Inside the top edge of a robot's front cover, this part supports the deck's edge and holds the nuts for its screws. One goes left, one right.

- Datum: the middle of the body; x forward, y sideways.
- Cover: the front end of the body, from x 193 to 358, in 1.5 mm steel. The whole body is 716 x 600 mm outside, corner radius 110 mm.
- A mast foot and the gap beside it take the middle of the front edge, out to y 110.
- Deck: lies on top, with M4 screws at (199, 289) and (347, 138).
- Nuts: bought, in weld-on cages of 11 x 14 mm underneath. They float 1.5 mm each way.
- Load: a person leaning on the deck's corner, 200 N.
- Indoors.
- 600 a year in all.

The left and right rims are mirror images. A flat part without bends or threads can simply be turned over, so one laser-cut shape in 3 mm S235 serves both sides.

Its outer edge follows the inside of the cover and is welded to it. On the straight runs the rim is 20 mm wide, enough for a 14 mm nut cage. It runs from the cover's rear edge, round the corner, to y 112, just short of the mast foot.

The screw holes are 7 mm, so an M4 screw can follow its floating nut by 1.5 mm each way. One lies only 6 mm from the rim's end and would leave a 2.5 mm web there. I open it to the end as a slot.

If 50 mm of rim takes the 200 N at 10 mm from the weld, the stress is 2,000/75 = 27 MPa.

The part in build123d (millimetres):

```python
"""Nose rim."""

from build123d import *

BODY_L, BODY_W, CORNER_R = 716, 600, 110
SKIN = 1.5
SEAM = 2
NOSE_X = 191
RIM_T, RIM_W, RIM_R, NOSE_RIM_Y = 3, 20, 75, 112
RIM_HOLE = 7
NOSE_SCREWS = [(199, 289), (347, 138)]


def plan(inset):
    """The body's outline, moved inward."""
    with BuildSketch(mode=Mode.PRIVATE) as outline:
        RectangleRounded(BODY_L - 2 * inset, BODY_W - 2 * inset, CORNER_R - inset)
    return outline.sketch


def holes(points, d):
    """Round holes in the sketch at hand."""
    with Locations(*points):
        Circle(d / 2, mode=Mode.SUBTRACT)


def rim():
    with BuildSketch(mode=Mode.PRIVATE) as band:
        add(plan(SKIN))
        RectangleRounded(BODY_L - 2 * (SKIN + RIM_W), BODY_W - 2 * (SKIN + RIM_W), RIM_R, mode=Mode.SUBTRACT)
    return band.sketch


with BuildPart() as piece:
    with BuildSketch():
        add(rim())
        with Locations((NOSE_X + SEAM, NOSE_RIM_Y)):
            Rectangle(BODY_L, BODY_W, align=Align.MIN, mode=Mode.INTERSECT)
        holes(NOSE_SCREWS, RIM_HOLE)
        with Locations(NOSE_SCREWS[0]):  # open to the end, where only a thin web would be left
            Rectangle(RIM_HOLE, RIM_HOLE, align=(Align.MAX, Align.CENTER), mode=Mode.SUBTRACT)
    extrude(amount=RIM_T)

result = piece.part
```
